A plastic grip has to spin freely on a hand crank and never come off. You are designing the pin that holds it.

Measure from the crank's outer face. Behind that face the iron eye is 13 mm thick and tapped M6, with a 6.6 mm relief over the first 2.5 mm. In front sits the grip: 67 mm long, with a bore of 9.25 mm at its narrowest, and a recess 12 mm across and 3.5 mm deep in its far end. Nothing may stand out where the palm rests.

The hand pushes sideways with up to 50 N at the middle of the grip. The pin is fitted once, from the grip's end, and must stay tight while the grip turns both ways. Quantity: 10,000 a year.

A shoulder screw does this in one piece: the shoulder tightens on the crank while the grip stays loose. The journal is 9 mm thick and 64 mm long. The grip's recess leaves 63.5 mm between crank and head, so 0.5 mm of end play remains. The head, 11.5 mm across and 3 mm high, lies inside the recess.

The weak place is the root of the M6 thread, about 4.77 mm thick, where it first engages 2.5 mm inside the eye. If the shoulder gave no support, 50 N at 36 mm would put about 169 MPa there, which cold-headed C10C bears.

At 10,000 a year heading saves the bar that turning would waste. The head and its 4 mm hexagon socket are formed, the thin end is extruded, and the thread is rolled to end 1.5 mm short of the shoulder. The eye's relief clears that run-out.

The part in CadQuery (millimetres):

```python
"""Grip pin. A shoulder screw, M6. Origin: its shoulder."""

from math import cos, pi
import cadquery as cq

LEAD_IN = 0.5
COARSE = {3: 0.5, 4: 0.7, 5: 0.8, 6: 1, 8: 1.25, 10: 1.5, 12: 1.75}
CRANK_EYE = (37, 50)
GRIP_L = 67
GRIP_PIN, GRIP_PIN_HEAD, GRIP_PIN_SOCKET = 9, (11.5, 3), (4, 2.5)
GRIP_RUN_OUT = 1.5 * COARSE[6]
GRIP_BLANK = 6 - 0.65 * COARSE[6]

flats, depth = GRIP_PIN_SOCKET
start = CRANK_EYE[0] - CRANK_EYE[1]

# The thread, its blank, the journal and the head.
pin = (
    cq.Workplane("XY", origin=(0, 0, start))
    .circle(6 / 2)
    .extrude(-GRIP_RUN_OUT - start)
    .faces(">Z")
    .workplane()
    .circle(GRIP_BLANK / 2)
    .extrude(GRIP_RUN_OUT)
    .faces(">Z")
    .workplane()
    .circle(GRIP_PIN / 2)
    .extrude(GRIP_L - GRIP_PIN_HEAD[1])
    .faces(">Z")
    .workplane()
    .circle(GRIP_PIN_HEAD[0] / 2)
    .extrude(GRIP_PIN_HEAD[1])
    .edges("<Z or >Z")
    .chamfer(LEAD_IN)
)

socket = (
    cq.Workplane("XY", origin=(0, 0, GRIP_L))
    .polygon(6, flats / cos(pi / 6))
    .extrude(-depth)
)

result = pin.cut(socket)
```
